- Job: a seat inside a satellite's central tube for the engine's support cone and its heat shield.
- Datum: the tube's axis, and the launcher's separation plane at height 0.
- Tube: bore radius 593.96 mm. It is rolled and welded, so it is true only to a few tenths.
- Cone and shield: sheets of 3.04 and 0.61 mm, whose flat rims lie on the seat at height 250 mm. Both have twelve 6.6 mm holes at radius 584.2 mm, 30° apart from 15°, for M6 screws put in from above.
- Load: 20 kg at 15 g in any direction during launch; later 400 N of thrust.
- Room: free down to height 130 mm.
- Once the tanks are in, the screws are hard to reach.
- One a year.

The launch load governs: 20 × 15 × 9.81 = 2.9 kN, or 245 N on each of twelve screws.

I bend a 19.05 mm square bar of 6061-T6 into a ring and glue it to the tube. One ring a year doesn't pay for a forging. The bar's outside gives about 70,000 mm² of bond, so the glue sees only 0.04 MPa, and the tube needs no holes.

The ring covers 355° and stays open. It can then spring to a bore that is a few tenths too wide or too narrow, which a closed ring couldn't. Its outside radius of 593.76 mm leaves 0.2 mm for glue. The gap lies between the last hole, at 345°, and the first.

The bar's width puts the M6 threads in its middle, with 6.5 mm of metal to either side. They run right through, so no nuts are needed.

Holes drilled to the nominal pitch can miss the cone's. In a bore 0.2 mm wider in radius, the holes beside the gap, 165° or 2.88 rad from the ring's middle, shift 0.2 × 2.88 = 0.6 mm along it, and a 6.6 mm hole gives an M6 screw only 0.3 mm. So I first spring the ring in dry and mark the holes through the cone's rim. Then I drill and tap them on the bench, and glue the ring in at the same place.

The model, in build123d:

```python
"""Engine ring. z = 0 is its top face, 250 mm above the separation plane."""

import math
from build123d import *

WIDE_BOND = 0.2
TUBE_R = 597
TUBE_WALL = 3.04
TUBE_IN = TUBE_R - TUBE_WALL
RING_ARC = 355  # degrees; the ring is open, and springs to the tube's bore
ENGINE_RING = 19.05
ENGINE_RING_R = TUBE_IN - WIDE_BOND - ENGINE_RING / 2
UP = (Align.CENTER, Align.CENTER, Align.MIN)
CENTRE = [(0, 0)]


def polar(radius, angle):
    return radius * math.cos(math.radians(angle)), radius * math.sin(math.radians(angle))


def bolt_circle(radius, count, start=0, centre=(0, 0)):
    return [(centre[0] + x, centre[1] + y) for x, y in (polar(radius, start + 360 * k / count) for k in range(count))]


def oblong(x0, x1, y0, y1):
    return [(x0, y0), (x1, y0), (x1, y1), (x0, y1)]


def around(corners):
    return zip(corners, corners[1:] + corners[:1])


def outline(corners, radius=0, on=Plane.XY):
    """A polygon with rounded corners, facing along the plane's normal."""
    turn = sum(a[0] * b[1] - a[1] * b[0] for a, b in around(list(corners)))
    with BuildSketch() as sketch:
        Polygon(*(corners if turn > 0 else corners[::-1]), align=None)
        if radius:
            fillet(sketch.vertices(), radius)
    return on * sketch.sketch


def boss(d, z0, z1, spots=CENTRE, on=Plane.XY, mode=Mode.ADD):
    with Locations(*[on.location * Pos(x, y, z0) for x, y in spots]):
        Cylinder(d / 2, z1 - z0, align=UP, mode=mode)


def bore(d, z0, z1, spots=CENTRE, on=Plane.XY):
    boss(d, z0, z1, spots, on, Mode.SUBTRACT)


ENGINE_RING_SCREWS = bolt_circle(ENGINE_RING_R, 12, 15)

with BuildPart() as part:
    revolve(outline(oblong(ENGINE_RING_R - ENGINE_RING / 2, ENGINE_RING_R + ENGINE_RING / 2, -ENGINE_RING, 0), on=Plane.XZ), Axis.Z, RING_ARC)
    bore(6, -ENGINE_RING, 0, ENGINE_RING_SCREWS)

result = part.part
```
